This arm carries one side of a small robot's leaning waist, and keeps its gears in mesh. Datum: the lean axis, with y backward and z up, in mm.

- Inner face 31.8 from the robot's middle.
- At (0, 0): flanged bearing, 21 outside, 5 wide, flange on the inner side.
- At (41.9, 22.3): bush for the pinion's journal, 8 outside, 5 long. The pinion is 27 over its teeth, and must be covered from outside.
- At (23.0, 12.2): a 5 x 10 steel stop pin, reaching 5 inward into a slot of the gear sector.
- Mounting plate at y = 79 to 87: M4 threads at (83, ±11), a 2 mm dowel at (83, 0).
- Hip cover: M3 threads at (63, 23.5) and (50.5, -10.5).
- Loads: 450 N on the stop pin, 3.3 inside the inner face; as much on the bearing.
- Visible, handled; 30 a year.

Bearing, bush and pin must keep their distances, so one plate holds all three. Their holes open to the inner face and can be cut in one set-up.

The stop pin's load sets the material. Its 450 N act 5.75 mm from the middle of the 5 mm wall, which gives a peak of about 140 MPa at the hole's edge. Aluminium 6061-T6 bears that; nylon wouldn't. At 30 a year I mill it from flat bar and anodise it black.

The arm is 34 mm high, round at the axis, and rises in a lobe to 36.5 mm, just over the pinion's teeth at 35.8. Four pockets from the inner side take out weight. They leave a 1.2 mm skin, so the outside stays closed, and full thickness round the bearing, pin and bush. Their corners have a 2.8 mm radius for the cutter.

Countersinks and counterbores sink the screw heads where hands pass. The two M4 countersinks, 8.96 mm across at y = 83, would run 0.5 mm out over an end at y = 87 and leave sharp nicks there. So the arm ends at y = 88.5, which leaves a 1 mm rim. The lobe's slope runs straight on down to this end, because a corner at full height there would push it into the hip cover. I ask the mounting plate's designer to end the plate at y = 88.5 too, 9.5 mm thick with its holes where they are; otherwise the arm stands 1.5 mm proud of the face that takes the robot's stand.

CAD program (CadQuery, mm):

```python
"""Drive yoke. Holds the axle's bearing and the pinion's bush at their centre distance, and the stop pin between them"""

import math
import cadquery as cq

BOND = 0.05  # on the diameter of a machined seat for a bonded sleeve or dowel, or of a pilot
PRESS = 0.01
RUN = 0.8  # between links that pass each other
FLAT_HEAD = {2: (4.48, 1.3), 2.5: (5.6, 1.5), 3: (6.72, 2), 4: (8.96, 2.5), 5: (11.2, 3)}  # ISO 10642: head, key
CLEARANCE = {2: 2.4, 2.5: 2.9, 3: 3.4, 4: 4.5, 5: 5.5}
COUNTERBORE = {2: 4.3, 2.5: 5.2, 3: 6.5}
DOWEL_SLIP = 2.1
F6801_OUTSIDE = 21
MODULE = 1
PINION_TEETH = 25
SECTOR_TEETH = 70
BUSH = (6.02, 8, 5)
WAIST_CHEEK = 31
YOKE_X, YOKE_T, YOKE_R = WAIST_CHEEK + RUN, 5, 17
PLATE_Y = 79
PLATE_T = 8
YOKE_END = (88.5, 15.95)  # leaves a 1 mm rim behind the M4 countersinks; the lobe's slope runs down to this corner, clear of the hip cover
YOKE_LOBE, YOKE_SKIN, POCKET_R = (35, 59, 36.5, 12), 1.2, 2.8  # the drive yoke covers the pinion: from, to, height, radius; the floor and the corners of its pockets
YOKE_POCKETS = [[(13.5, -13), (45, -13), (39, 6), (13.5, 6)], [(58.5, -13), (77.5, -13), (77.5, 16), (46, 16), (43, 6)],
                [(9, 18), (34, 18), (36, 33.5)], [(49.5, 19.5), (57, 19.5), (57, 33), (46, 33)]]
MESH_ANGLE, LEAN_STOP_R, LEAN_PIN = 28, 26, (5, 10)  # the pinion lies so many degrees above the yoke's line


def polar(r, angle):
    return r * math.cos(math.radians(angle)), r * math.sin(math.radians(angle))


def centre_distance(teeth):
    return MODULE * (PINION_TEETH + teeth) / 2


WAIST_PITCH = polar(centre_distance(SECTOR_TEETH), MESH_ANGLE)
LEAN_STOP = polar(LEAN_STOP_R, MESH_ANGLE)
YOKE_SPOTS, YOKE_DOWEL = [(PLATE_Y + PLATE_T / 2, z) for z in (-11, 11)], (PLATE_Y + PLATE_T / 2, 0)
HIP_COVER_SPOTS, HIP_COVER_GRIP = [(63, 23.5), (50.5, -10.5)], 2

# Across x: from the axis to the plate.
(end, top), (start, stop, high, lobe_r) = YOKE_END, YOKE_LOBE
part = (
    cq.Workplane("YZ", origin=(YOKE_X, 0, 0))
    .moveTo(0, -YOKE_R)
    .lineTo(end, -YOKE_R)
    .lineTo(end, top)
    .lineTo(stop, high)
    .lineTo(start, high)
    .lineTo(0, YOKE_R)
    .threePointArc((-YOKE_R, 0), (0, -YOKE_R))
    .close()
    .extrude(YOKE_T)
    .edges("|X and >Y").fillet(3)
    .edges("|X and >Z").fillet(lobe_r)
)

# Seats of the bearing and the bush, with lead-ins on the inner face
part = (
    part.faces(">X").workplane(origin=(0, 0, 0))
    .pushPoints([(0, 0)]).hole(F6801_OUTSIDE - PRESS)
    .pushPoints([WAIST_PITCH]).hole(BUSH[1])
    .faces("<X").edges("%CIRCLE").filter(lambda e: e.IsClosed()).chamfer(0.3)
)

# Screws, dowel and stop pin
part = (
    part.faces(">X").workplane(origin=(0, 0, 0))
    .pushPoints(YOKE_SPOTS).cskHole(CLEARANCE[4], FLAT_HEAD[4][0], 90)
    .pushPoints(HIP_COVER_SPOTS).cboreHole(CLEARANCE[3], COUNTERBORE[3], YOKE_T - HIP_COVER_GRIP)
    .pushPoints([YOKE_DOWEL]).hole(DOWEL_SLIP)
    .pushPoints([LEAN_STOP]).hole(LEAN_PIN[0] + BOND)
)

for corners in YOKE_POCKETS:
    pocket = (
        cq.Workplane("YZ", origin=(YOKE_X, 0, 0))
        .polyline(corners).close()
        .extrude(YOKE_T - YOKE_SKIN)
        .edges("|X").fillet(POCKET_R)
    )
    part = part.cut(pocket)

result = part
```
